Guide bush for the upper joint of a hand truck's telescoping handle, measured from the mouth of the tube that holds it.

The holding tube is 24 x 16 mm outside with a 22.6 x 14.6 mm bore. Each flat has a window 3.4 mm square, centred 9 mm below the mouth. The tube that slides through is 20 x 12 mm with 5 mm corners, painted steel.

Requirements:
1. Fit by hand from above, over the sliding tube, which is already in place.
2. Stay put when the handle is pulled out, with no other piece to hold it.
3. Carry 140 N fore and aft.
4. Leave room for the grip, which comes down to 7 mm above the mouth.
5. Run without upkeep in rain.
6. 200,000 a year.

Nothing covers this bush, so it has to hold itself. A bump on each flat, 2.4 mm wide, snaps into the tube's window and reaches 0.2 mm into the wall. Its lower side slopes to ease it in; its upper side is square and sits 0.2 mm below the window's edge.

The bumps are this low because the bush goes in over the sliding tube: each has to give way by its full height, and the bore leaves only 0.28 mm behind it. A bump of 0.35 mm would jam, with 0.07 mm too little; 0.2 mm leaves 0.08 mm to spare and still catches the window's edge.

Acetal slides well on painted steel and is springy enough for the snap. The body goes 12 mm into the tube. A flange of 25 x 17 mm, 2 mm thick, sits on the rim and stays 5 mm clear of the grip. The bore leaves 0.2 to 0.3 mm a side around the sliding tube, and 140 N over a flat of 10 x 14 mm is 1.0 MPa.

A slit 6.1 to 6.4 mm wide in one narrow side ends 2 mm below the mouth, so the flange stays a closed ring.

The mould halves open across the bumps, which then are no undercut, and a slide cores the bore.

The part in CadQuery (millimetres):

```python
"""Middle sleeve."""

import cadquery as cq

DRAFT = 0.75
SEAT_DRAFT = 0.55
MIDDLE, INNER = (24, 16, 7), (20, 12, 5)
TUBE_WALL = 0.7
SLEEVE_L, FLANGE, BUMP, BUMP_DOWN = 12, 2, 0.2, 9  # the bore leaves a bump 0.28 to give way over the sliding tube
PIN_D = 5


def bar(size, z0, z1, inset=0, taper=0):
    """A length of a rounded section, made smaller all round by inset."""
    w, h, r = size
    section = cq.Sketch().rect(w - 2 * inset, h - 2 * inset).vertices().fillet(r - inset)
    plane = cq.Plane(origin=(0, 0, z0), xDir=(1, 0, 0), normal=(0, 0, 1 if z1 > z0 else -1))
    return cq.Workplane(plane).placeSketch(section).extrude(abs(z1 - z0), taper=taper)


def sleeve_core(guided, slit_to):
    slit_l = guided[0] / 2 + 3.5
    slit = (
        cq.Workplane("XY", origin=(-slit_l / 2, 0, -SLEEVE_L))
        .rect(slit_l, PIN_D + 2 * 0.7)
        .extrude(slit_to + SLEEVE_L, taper=DRAFT)
    )
    return bar(guided, -SLEEVE_L, FLANGE, -0.32, SEAT_DRAFT).union(slit)


def make_sleeve(size, guided, flange, slit_to):
    """A slit guide bush, origin at the tube's mouth."""
    return (
        bar(size, 0, -SLEEVE_L, TUBE_WALL + 0.02, DRAFT)
        .union(bar(flange, FLANGE, 0, 0, 2))
        .cut(sleeve_core(guided, slit_to))
    )


sleeve = make_sleeve(MIDDLE, INNER, (25, 17, 7.5), -2)

# bumps that snap into the tube's flats
y, z = MIDDLE[1] / 2 - TUBE_WALL, -BUMP_DOWN
bump = (
    cq.Workplane("YZ")
    .polyline([(y - 0.5, z - 2.2), (y + BUMP, z + 0.6), (y + BUMP, z + 1.5), (y - 0.5, z + 1.5)])
    .close()
    .extrude(1.2, both=True)
)

result = sleeve.union(bump).union(bump.mirror("XZ"))
```
